Inside the dry box of a pool robot, each of two drive motors needs a mount that centres its shaft in the shaft seals and takes its torque. That makes 80,000 mounts a year.

Datum: the gearbox's face, on the shaft's axis; "out" is the way the shaft points. The face is 42 mm across, with four M3 holes on a 35 mm circle and a round pilot of 17 mm, 4 mm high. The shaft is 10 mm thick.

The box's end has a 22 mm bore, which begins about 6 mm out; the first seal sits at 7.5 mm. To one side, two bosses stand 29 and 45 mm from the axis and 5.5 mm behind the face. Their tops lie 1.5 mm below the axis, and their screws of 4 mm go in from above.

The motor weighs 0.5 kg and its tail rests in a saddle. It reverses often and stalls at 2.2 N·m.

The seals need a centred shaft, so the mount has a spigot of 21.9 mm that enters the same 22 mm bore in which they sit. It ends 7.5 mm out, where the first seal begins. The motor's pilot fits the 17 mm hole through it.

A 3.3 mm plate lies on the gearbox's face and takes the four M3 screws. From it a lug, 3 mm thick, runs sideways over the two bosses and is screwed down from above. The box's wall thus stays unpierced.

At a stall the lug carries 2.2 N·m / 37 mm = 59 N between its screws. Where it leaves the gearbox, that force bends it with 59 x 15 = 0.9 N·m. The plate runs on along the lug as a flange 12 mm high, which gives a section modulus of about 83 mm³ and 11 MPa. Glass-filled PP carries this in both directions. A slide in the mould forms the lug's holes.

CAD program (FreeCAD, mm):

```python
"""Motor bracket. On the gearbox's face at z = 0: its spigot centres the motor in the seals' bore, and its lug, along x, takes the torque."""

import math
import FreeCAD as App
import Part
from FreeCAD import Vector

DRAFT, FINE_DRAFT, LEAST_DRAFT = 1, 0.6, 0.52
CLEAR_D = 4.4
MOTOR_FACE_X = 105.5
GEARBOX_D = 42
MOTOR_PCD = 35
MOTOR_PILOT_D = 17
MOTOR_HOLE_D, BRACKET_T, BRACKET_LUG_T = 3.2, 3.3, 3
BRACKET_SCREW_X, BRACKET_SCREWS = 100, (29, 45)  # the pair: sideways from the motor's axis, along the lug
SEAL_OD = 22
SEAL_SEAT_X = 113
TAN = lambda degrees: math.tan(math.radians(degrees))
polar = lambda r, degrees: (r * math.cos(math.radians(degrees)), r * math.sin(math.radians(degrees)))
UP = Vector(0, 0, 1)
ASTERN = Vector(0, 1, 0)


def oblong(x0, x1, y0, y1, z):
    return Part.makePolygon([Vector(x0, y0, z), Vector(x1, y0, z), Vector(x1, y1, z), Vector(x0, y1, z), Vector(x0, y0, z)])


def drafted(x0, x1, y0, y1, height, draft=DRAFT):
    """A prism from an oblong at z = 0; it narrows away from its plane."""
    lean = abs(height) * TAN(draft)
    ends = [oblong(x0, x1, y0, y1, 0), oblong(x0 + lean, x1 - lean, y0 + lean, y1 - lean, height)]
    return Part.makeLoft(ends, True, True)


def peg(base, way, length, d, draft=0.0):
    """A round of diameter d at its base, which narrows along its way by the draft."""
    if draft:
        return Part.makeCone(d / 2, d / 2 - length * TAN(draft), length, base, way)
    return Part.makeCylinder(d / 2, length, base, way)


def motor_screws():
    return [polar(MOTOR_PCD / 2, 45 + 90 * k) for k in range(4)]


end, back, spigot = BRACKET_SCREWS[-1] + 6, BRACKET_SCREW_X - MOTOR_FACE_X, SEAL_SEAT_X - MOTOR_FACE_X
lug = BRACKET_LUG_T / 2 - back * TAN(LEAST_DRAFT)

bracket = peg(Vector(0, 0, 0), UP, BRACKET_T, GEARBOX_D, DRAFT).multiFuse([
    drafted(0, end + 0.2, -6, 6, BRACKET_T),
    Part.makeCylinder(SEAL_OD / 2 - 0.05, spigot - 0.6),
    Part.makeCone(SEAL_OD / 2 - 0.05, SEAL_OD / 2 - 0.5, 0.6, Vector(0, 0, spigot - 0.6)),
    drafted(end if end < GEARBOX_D / 2 + 1 else GEARBOX_D / 2 + 1, end, -lug, lug, back - 5, LEAST_DRAFT),
]).removeSplitter()

holes = [peg(Vector(0, 0, 0), UP, spigot, MOTOR_PILOT_D, -FINE_DRAFT)]
holes += [peg(Vector(x, y, 0), UP, BRACKET_T, MOTOR_HOLE_D) for x, y in motor_screws()]
holes += [peg(Vector(x, -BRACKET_LUG_T, back), ASTERN, 2 * BRACKET_LUG_T, CLEAR_D) for x in BRACKET_SCREWS]
for hole in holes:
    bracket = bracket.cut(hole)

result = bracket.removeSplitter()
Part.show(result)
```
